Needed: the large gear on the rear axle of a child's tractor kit.

- Pinion: 12 teeth, module 1, 20 degrees, shifted outward by 0.35, in PA6. Its teeth span 13.5 to 20.5 mm from the tractor's centre line.
- Reduction: about 3.2.
- Shaft holes are 25.4 mm apart. Play and the drive's pull close this to about 25.0 mm, and at worst to 24.85. The pair must not bind there.
- Axle: 3.2 mm square steel with 0.7 mm corners.
- A steel rail's outer face stands 8.3 mm from the centre line, and the gear's hub should stop beside it.
- Tooth force about 1.6 N, running dry.
- The axle's centre is 34 mm above the floor, and 10 mm must stay clear.
- Pushed on by hand, no loose fasteners. M4 holes on a 12.7 mm radius let other models bolt to it.
- 12,000 a year.

The pair really runs at 25.0 mm, which is 50 teeth of module 1. With 12 on the pinion, this gear gets 38. It is shifted inward by 0.35 to balance the pinion. All the backlash, 0.25 mm, comes off these teeth, because the pinion's are fewer and should stay thick. About 0.13 mm is left at 24.85.

Acetal slides well against PA6 without grease, and moulding forms teeth, bosses and hub together. The face is 6 mm wide, inside the pinion's 7. Over the tips it measures 39.3 mm, which leaves 14 mm to the floor.

A 3 mm web joins rim and hub, so no section is thick enough to sink badly. Four bossed 4.2 mm holes stand at 12.7 mm radius.

The square bore takes the torque. Two springy jaws, 7.4 mm long, grip the axle and end 0.3 mm from the rail, so the rail keeps the gear beside the pinion.

The part in build123d (millimetres):

```python
"""Gear, about Z. z = 0 is the middle of its face, 17.5 mm from the tractor's centre line; the jaws point to -Z, toward the rail."""

from math import acos, cos, pi, radians, sin, tan
from build123d import *

PITCH = 12.7
HOLE = 4.2
DRAFT, CORE_DRAFT = 1, 0.6
SHAFT = 3.2
HUB_PLAY, HUB_CORNER, HUB_LEAD_IN = 0.1, 0.6, 0.5  # the play is that at the jaws' root
JAW_GRIP = 0.25  # as moulded, the jaws stand so much closer than the shaft's flats
JAW_L, JAW_SLIT, JAW_GAP, JAW_BLEND = 7.4, 1.1, 1, 0.3
JAW_MOUTH, JAW_LAND, JAW_RAMP = 3.4, 1, 1.2
LARGE_JAWS = (8, 6.8)
DISC_RINGS = [(PITCH, 4)]
BOSS_D, WEB_BLEND = 8, 0.6
MODULE, PRESSURE_ANGLE, ROOT_R, DEDENDUM = 1, 20, 0.3, 1.4
BACKLASH = 0.25  # all of it comes off the gear's teeth
GEAR_TEETH, GEAR_W = 38, 6
GEAR_RIM_D, GEAR_WEB_T, GEAR_HUB_W = 29, 3, 6.4
PROFILE_SHIFT = 0.35
FLIP = Rot(180, 0, 0)
ON_BASE = (Align.CENTER, Align.CENTER, Align.MIN)
GEAR_HUB = (GEAR_HUB_W / 2, -GEAR_WEB_T / 2, LARGE_JAWS)


def hub_bore(face, root):
    """A square funnel that turns the shaft into line, the loose square, a ramp, the land that grips, and the jaws' mouth."""
    tight, land = SHAFT - JAW_GRIP, root - JAW_L + HUB_LEAD_IN
    loose = [(z, SHAFT + HUB_PLAY + 2 * (z - root) * tan(radians(CORE_DRAFT))) for z in (face - HUB_LEAD_IN, land + JAW_LAND + JAW_RAMP)]
    squares = [(face, loose[0][1] + 2 * HUB_LEAD_IN), *loose, (land + JAW_LAND, tight), (land, tight), (root - JAW_L, JAW_MOUTH)]
    with BuildPart() as bore:
        for z, size in squares:
            with BuildSketch(Plane.XY.offset(z)):
                RectangleRounded(size, size, HUB_CORNER)
        loft(ruled=True)
    return bore.part


def recess(d, depth, blend=WEB_BLEND):
    with BuildPart() as part:
        Cone(d / 2 - depth * tan(radians(DRAFT)), d / 2, depth, align=ON_BASE)
        fillet(part.edges().group_by(Axis.Z)[0], blend)
    return part.part


def boss(rise, foot_d=BOSS_D, top_d=None, blend=WEB_BLEND):
    """Blended into the web, and sunk into it by that blend."""
    with BuildPart() as part:
        with BuildSketch(Plane.XZ) as profile:
            foot, top = foot_d / 2 + blend + 0.1, top_d / 2 if top_d else foot_d / 2 - rise * tan(radians(DRAFT))
            Polygon((0, -blend), (foot, -blend), (foot, 0), (foot_d / 2, 0), (top, rise), (0, rise), align=None)
            fillet(profile.vertices().sort_by_distance((foot_d / 2, 0))[0], blend)
        revolve(axis=Axis.Z)
    return part.part


def jaws(root_d, tip_d):
    """Slit across two corners of the square, so that each jaw is a vee that presses two flats and centres the hub."""
    stock = boss(JAW_L, root_d, tip_d, JAW_BLEND)
    with BuildPart() as part:
        add(stock)
        with BuildSketch(Plane((0, 0, JAW_L), x_dir=(1, 1, 0), z_dir=(-1, 1, 0))) as slit:
            Trapezoid(JAW_SLIT + 2 * JAW_L * tan(radians(CORE_DRAFT)), JAW_L, 90 - CORE_DRAFT, align=(Align.CENTER, Align.MIN))
            fillet(slit.vertices().group_by(Axis.Y)[-1], JAW_BLEND)
        extrude(amount=root_d, both=True, mode=Mode.SUBTRACT)
    return part.part


def hubbed(body, back, face, root, jaw_sizes):
    """Stands the jaws on a body whose back lies at z = back, in a well if their root lies deeper, and bores the hub."""
    pair, bore = jaws(*jaw_sizes), hub_bore(face, root)
    depth = root - back
    well = recess(jaw_sizes[0] + 2 * (JAW_GAP + depth * tan(radians(DRAFT))), depth, JAW_BLEND) if depth > 0 else None
    with BuildPart() as part:
        add(body)
        with Locations(Pos(0, 0, root) * FLIP):
            if well:
                add(well, mode=Mode.SUBTRACT)
            add(pair)
        add(bore, mode=Mode.SUBTRACT)
    return part.part


def bossed(blank, width, recess_d, web, boss_w, rings, hub_boss=None):
    """Sinks both faces of a blank down to the web, and stands the bossed holes on it, and the hub's boss on its upper side."""
    spots = [place for radius, count in rings for place in PolarLocations(radius, count).local_locations]
    sunk, stud = recess(recess_d, (width - web) / 2), boss((boss_w - web) / 2)
    with BuildPart() as part:
        add(blank)
        with Locations(Pos(0, 0, web / 2), FLIP * Pos(0, 0, web / 2)):
            add(sunk, mode=Mode.SUBTRACT)
            with Locations(spots):
                add(stud)
        with Locations((0, 0, web / 2)):
            add(hub_boss or stud)
        with Locations(spots):
            Cylinder(HOLE / 2, boss_w, mode=Mode.SUBTRACT)
    return part.part


def toothed(teeth, shift, width, thinning=0):
    """An involute spur blank with round roots; one tooth points along +X."""
    alpha, pitch_r = radians(PRESSURE_ANGLE), MODULE * teeth / 2
    base_r, tip_r, root_r = pitch_r * cos(alpha), pitch_r + MODULE * (1 + shift), pitch_r - MODULE * (DEDENDUM - shift)
    thickness = MODULE * (pi / 2 + 2 * shift * tan(alpha)) - thinning

    def half_angle(r):
        roll = acos(min(base_r / r, 1))
        return thickness / (2 * pitch_r) + tan(alpha) - alpha - tan(roll) + roll

    def polar(r, angle):
        return Vector(r * cos(angle), r * sin(angle))

    foot_r = root_r + ROOT_R
    radii = [foot_r + (tip_r - foot_r) * i / 5 for i in range(6)]
    with BuildPart() as blank:
        with BuildSketch():
            with BuildLine():
                for n in range(teeth):
                    at, step = 2 * pi * n / teeth, 2 * pi / teeth
                    rising = [polar(r, at - half_angle(r)) for r in radii]
                    falling = [polar(r, at + half_angle(r)) for r in reversed(radii)]
                    Spline(rising)
                    ThreePointArc(rising[-1], polar(tip_r, at), falling[0])
                    Spline(falling)
                    ThreePointArc(falling[-1], polar(root_r, at + step / 2), polar(foot_r, at + step - half_angle(foot_r)))
            make_face()
        extrude(amount=width / 2, both=True)
    return blank.part


with BuildPart() as blank:
    Cylinder(MODULE * (GEAR_TEETH / 2 + 2), GEAR_W)
disc, teeth = bossed(blank.part, GEAR_W, GEAR_RIM_D, GEAR_WEB_T, GEAR_HUB_W, DISC_RINGS), toothed(GEAR_TEETH, -PROFILE_SHIFT, 2 * GEAR_W, BACKLASH)
with BuildPart() as part:
    add(disc)
    add(teeth, mode=Mode.INTERSECT)

result = hubbed(part.part, -GEAR_WEB_T / 2, *GEAR_HUB)
```
